- Fixed axle on which the wrist of a small robot arm swings.
- Spans two aluminium plates whose inner faces are 25 mm apart. Each plate is 2 mm thick and has a 3.1 mm hole for an M3 × 8 screw.
- Two ball bearings, 6 × 13 × 5 mm, with inner rings 8.2 mm across. Their outer faces lie 12 mm to each side of the middle.
- A loose shim, 6 × 8 × 0.5 mm, fills the gap between each bearing and its plate.
- The inner rings must stand still and the outer ones turn freely, through 100°.
- Worst load: 110 N across the axle, if the tool is driven down onto something.
- 100 a year; dry, dusty classroom.

The axle has to do two things at once: hold the plates apart and lock both inner rings. A thick middle does the second. It is Ø8 and 14 mm long, so collar, bearing and shim add up on each side to 7 + 5 + 0.5 = 12.5 mm, exactly half the gap. The screws clamp the rings only if the axle is shorter than the stack. With its ends flush with the shims it might not be: each bearing's inner ring may be up to 0.12 mm narrower than 5 mm, which would leave a 25 mm axle 0.24 mm too long and the rings free to turn on it, however closely it is made. So each end stops 0.25 mm short of its shim's outer face, which makes the axle 24.5 mm long overall, with a collar of 14 mm. Each screw clamps only its own side, so each end is measured from the collar: 5.25 mm. ±0.05 mm on the collar and on each end then suffices: the longest end is 5.3 mm, and the narrowest ring with its shim 4.88 + 0.5 = 5.38 mm. The ends' chamfers are only 0.1 mm, so that each shim still has 0.15 mm of the full diameter to hang on until the plates are screwed down. At Ø8 the collar stays within the 8.2 mm inner ring.

The ends are Ø5.99, a sliding fit in the bearings.

Each end is tapped M3, 8 mm deep. The screw uses 5.75 mm of it, and the two core holes leave solid metal between them.

Half of 110 N acts 4 mm from each plate's middle. On the tapped Ø6 section that is 220 / 20 = 11 MPa, so strength doesn't choose the material. I take 303 stainless steel because it cuts cleanly, threads well and won't rust in the bearings. It is turned and tapped from both ends.

CAD program (FreeCAD, mm):

```python
"""Wrist axle."""

import FreeCAD as App
import Part
from FreeCAD import Vector

M3 = 3
FIT = 0.02
LEAD = 0.1  # lead-in chamfers, small so that the shims keep a straight seat
FORE_Y = 12.5
WRIST_Y = 12
PIVOT_BEARING = (6, 13, 5)
AXLE_D, COLLAR_D, AXLE_TAP = 6, 8, 8
WRIST_AXLE_SHORT = 0.25  # the axle ends inside its shims, so that its screws clamp the inner rings


def half_section(points):
    """The section (radius, z) of a round piece, to revolve about z."""
    corners = [Vector(r, 0, z) for r, z in points]
    return Part.Face(Part.makePolygon(corners + corners[:1]))


def bore(d, start, way, length):
    """A cylinder from start along way."""
    return Part.makeCylinder(d / 2, length, start, way)


def drilled(d, start, way, length):
    """A blind drilled hole with its point."""
    point = Part.makeCone(d / 2, 0, 0.3 * d, start + way * length, way)
    return bore(d, start, way, length).fuse(point)


def tapped(d, pitch, start, way, length):
    """A blind tapped hole: the thread, and the core hole three pitches deeper."""
    return drilled(d - pitch, start, way, length + 3 * pitch).fuse(bore(d, start, way, length))


def axle_section(half, collar):
    """Radius and z of an axle with a collar, from its near end."""
    r, big = (AXLE_D - FIT / 2) / 2, COLLAR_D / 2
    return [(r - LEAD, -half), (r, LEAD - half), (r, collar[0]), (big, collar[0]), (big, collar[1]), (r, collar[1]), (r, half - LEAD), (r - LEAD, half)]


WRIST_AXLE = (FORE_Y - WRIST_AXLE_SHORT, (PIVOT_BEARING[2] - WRIST_Y, WRIST_Y - PIVOT_BEARING[2]))


def axle(half, collar):
    section = half_section([(0, -half), *axle_section(half, collar), (0, half)])
    shaft = section.revolve(Vector(0, 0, 0), Vector(0, 0, 1), 360)
    for s in (-1, 1):
        shaft = shaft.cut(tapped(M3, 0.5, Vector(0, 0, s * half), Vector(0, 0, -s), AXLE_TAP))
    return shaft.removeSplitter()


result = axle(*WRIST_AXLE)
Part.show(result)
```
